A straight beam carries a lighting track along one shelf bay, 5,000 a year, indoors. It bears 10 kg spread evenly plus a 250 N hand pull, and may sag 5 mm under the 10 kg. The track is screwed to its underside, which must be flat for at least 30 mm of width. A holder at each end has a steel block inside the beam, 37.5 mm wide, 28 mm high and 120 mm long, and a plate on top. M6 bolts on the centre line squeeze the beam between them. From mid-length, the hanging bolts are at 750 mm in long bays and 730 mm in short ones. Each has a raised seat on the block, 18.4 mm across, that must stay free. The block runs from 20 mm outside that bolt to 100 mm inside it, and at least 60 mm must lie in the beam. A hole in the block's underside, 80 mm inside the bolt, must stay open from below. The plate's side leg leaves 21.3 mm from the centre line.

The track needs a clear, flat underside and the holders grip from above, so the beam is a channel open upward with inturned lips for them to squeeze.

It measures 41.6 x 31.6 mm in 1.2 mm S235, with 39.2 x 29.2 mm inside for the block and its coating. The 10 mm lips leave a 21.6 mm gap that clears the raised seat. The section modulus is 1,078 mm³. Lamps give 17 MPa and a hand pull at mid-span 87 MPa more. Sag under the lamps is about 1 mm.

At 1,460 mm long it takes in 80 mm of each block in a long bay and 100 mm in a short one, with no holes for clamping. A 7 mm slot near each end, 20 mm between its end centres, keeps the block's hole open in both bays. A 7 mm hole 120 mm from each end takes the track's end screw.

The channel is punched in the coil, roll formed, cut off and powder coated.

The part in OpenSCAD (millimetres):

```openscad
// Lighting channel.

$fn = 96;

BAY = 1500;  // hanging bolt to hanging bolt in a long bay
CLEAR_M6 = 7;
SECTION = 40;
CHANNEL_W = 41.6;
CHANNEL_H = 31.6;
CHANNEL_LIP = 10;
CHANNEL_T = 1.2;
CHANNEL_L = BAY - SECTION;  // ends 20 short of each hanging bolt in a long bay, level with it in a short one
CHANNEL_HOLE_IN = 120;  // clear of the holder's block, for the track's end screws; the fitter drills the rest to suit
CLAMP_PITCH = 40;
CLAMP_Y = BAY / 2 - CLAMP_PITCH;
CHANNEL_HOLES = [for (side = [-1, 1]) [side * (CHANNEL_L / 2 - CHANNEL_HOLE_IN), 0]];
CHANNEL_SLOT_RUN = SECTION / 2;  // keeps the hole in the block's underside open, also in a short bay
CHANNEL_SLOTS = [for (side = [-1, 1]) [side * (CLAMP_Y - CLAMP_PITCH - CHANNEL_SLOT_RUN / 2), 0]];

eps = 0.01;

// Centred on x, standing on y = 0.
module rounded_rect(width, height, r) {
    offset(r = r) offset(delta = -r)
        translate([-width / 2, 0]) square([width, height]);
}

// Along x, floor on z = 0, open upward; inside radii of one thickness.
module lipped_channel(length, width, height, lip, t) {
    rotate([90, 0, 90])
        linear_extrude(height = length, center = true)
            difference() {
                rounded_rect(width, height, 2 * t);
                translate([0, t]) rounded_rect(width - 2 * t, height - 2 * t, t);
                translate([0, height]) square([width - 2 * lip, height], center = true);
            }
}

module floor_hole() {
    translate([0, 0, -eps]) cylinder(d = CLEAR_M6, h = CHANNEL_T + 2 * eps);
}

module slots() {
    for (p = CHANNEL_SLOTS)
        translate(p)
            hull()
                for (side = [-1, 1])
                    translate([side * CHANNEL_SLOT_RUN / 2, 0]) floor_hole();
}

module holes() {
    for (p = CHANNEL_HOLES)
        translate(p) floor_hole();
}

difference() {
    lipped_channel(CHANNEL_L, CHANNEL_W, CHANNEL_H, CHANNEL_LIP, CHANNEL_T);
    slots();
    holes();
}
```
